We need a collecting bottle for a laboratory vacuum filter. It receives 500 mL of filtrate, which the user must be able to see, and it carries the filter on its neck.

All heights are measured down from the rim. The neck is GL45 to DIN 168: 45 x 4 mm thread with crests from 2 to 15.5 mm, 42 mm neck beside the thread, 30 mm bore, and nothing wider than the thread above 24 mm. A flat gasket seals on the rim between 36 and 41 mm diameter. A spout 8 mm across hangs in the centre down to 13 mm, and the liquid must stay well below it.

Inside pressure falls to 0.91 bar below atmosphere. The filter and its liquid add about 7 N from above. Expect water, 30% ethanol and steam at 121 °C. Keep within 100 mm across and 195 mm high. We sell 3,000 a year.

Visible contents, steam and vacuum together point to borosilicate glass 3.3, blown in a split mould whose neck ring forms the thread, then annealed.

A round body bears vacuum in compression. At 86 mm across with a 3.5 mm wall, the thinnest place is the step in the shoulder, 3.2 mm, where the stress is 0.091 x 40.8 / 3.2 = 1.2 MPa. The base bends instead, so it is 5 mm thick. Taken as a flat plate 74 mm across, free to tilt at its edge, it sees about 1.2 x 0.091 x (37 / 5)² = 6.0 MPa, below the 7 MPa usually allowed for this glass in tension. Its middle is pushed up 3 mm. That is no help against vacuum, as the air outside presses into the hollow, but it leaves the bottle standing on a ring 70 mm across, so it does not rock on an uneven middle.

The height is 176 mm. 500 mL reaches about 110 mm, some 50 mm below the spout, and the brimful volume is about 600 mL. A conical shoulder leads into the neck with generous radii, which suit blowing and avoid sharp stress raisers. A 50 mm bead sits below the 24 mm that must stay clear.

The part in OpenSCAD (millimetres):

```openscad
// Bottle. It stands on z = 0; the brief's heights run down from the rim, which is at z = BOTTLE_H.

$fn = 180;

THREAD_D = 45;
THREAD_R = THREAD_D / 2;
BOTTLE_R = 43;
BOTTLE_H = 176;
HEEL_R = 40.5;
STAND_R = 35.5;
PUSH_UP = 3;
NECK_R = 21;
COLLAR_R = 22.8;
BEAD_R = 25;
BEAD_Z = 148.5;
GLASS = 3.5;  // heavy walls for vacuum
BASE_T = 5;
MOUTH_R = 15;
THREAD_LOW = 160.5;  // GL45 neck
THREAD_TOP = 174;
ARC_STEPS = 8;  // segments in each rounded corner

BOTTLE_OUTER = [
    [0, PUSH_UP], [22, PUSH_UP, 20], [28, 0, 8], [STAND_R, 0, 1], [STAND_R + 1, 1.5, 2],  // base and standing ring
    [HEEL_R, 4.5, 7], [BOTTLE_R, 24, 100],  // heel
    [BOTTLE_R, 100, 12], [40.8, 106.5, 12], [39.5, 112.5, 12], [COLLAR_R, 139, 14],  // stepped shoulder
    [COLLAR_R, BEAD_Z - 2, 0.5], [BEAD_R, BEAD_Z - 1.5, 1], [BEAD_R, BEAD_Z + 1, 1.5], [NECK_R, BEAD_Z + 3.5, 2],  // bead
    [NECK_R, THREAD_LOW - 1.5, 1], [THREAD_R, THREAD_LOW], [THREAD_R, THREAD_TOP], [NECK_R, BOTTLE_H, 0.5], [0, BOTTLE_H]
];
BOTTLE_INNER = [
    [0, PUSH_UP + BASE_T], [23, PUSH_UP + BASE_T, 20], [30, BASE_T, 6], [HEEL_R - GLASS, BASE_T + 1.5, 5], [BOTTLE_R - GLASS, 24, 100],
    [BOTTLE_R - GLASS, 99.5, 10], [36, 111.5, 10], [19, 138, 16], [18.5, BEAD_Z, 10], [MOUTH_R, 162, 20],
    [MOUTH_R, BOTTLE_H - 1, 1.5], [MOUTH_R + 2, BOTTLE_H + 1], [0, BOTTLE_H + 1]
];

function xy(p) = [p[0], p[1]];
function unit(v) = v / norm(v);

// Arc of the given radius that rounds corner p between its neighbours a and b.
function corner_arc(a, p, b, radius) =
    let (
        u = unit(a - p),
        v = unit(b - p),
        half = acos(u * v) / 2,
        bisector = unit(u + v),
        centre = p + bisector * radius / sin(half),
        middle = atan2(-bisector[1], -bisector[0]),
        turn = sign(u[1] * v[0] - u[0] * v[1]),
        sweep = turn * (180 - 2 * half)
    )
    [for (i = [0 : ARC_STEPS])
        let (angle = middle + sweep * (i / ARC_STEPS - 0.5))
        centre + radius * [cos(angle), sin(angle)]];

// A face through the corners [r, z]; [r, z, R] is a rounded corner.
module section(points) {
    polygon([
        for (i = [0 : len(points) - 1])
            each len(points[i]) == 3
                ? corner_arc(xy(points[i - 1]), xy(points[i]), xy(points[i + 1]), points[i][2])
                : [points[i]]
    ]);
}

module bottle() {
    rotate_extrude()
        difference() {
            section(BOTTLE_OUTER);
            section(BOTTLE_INNER);
        }
}

bottle();
```
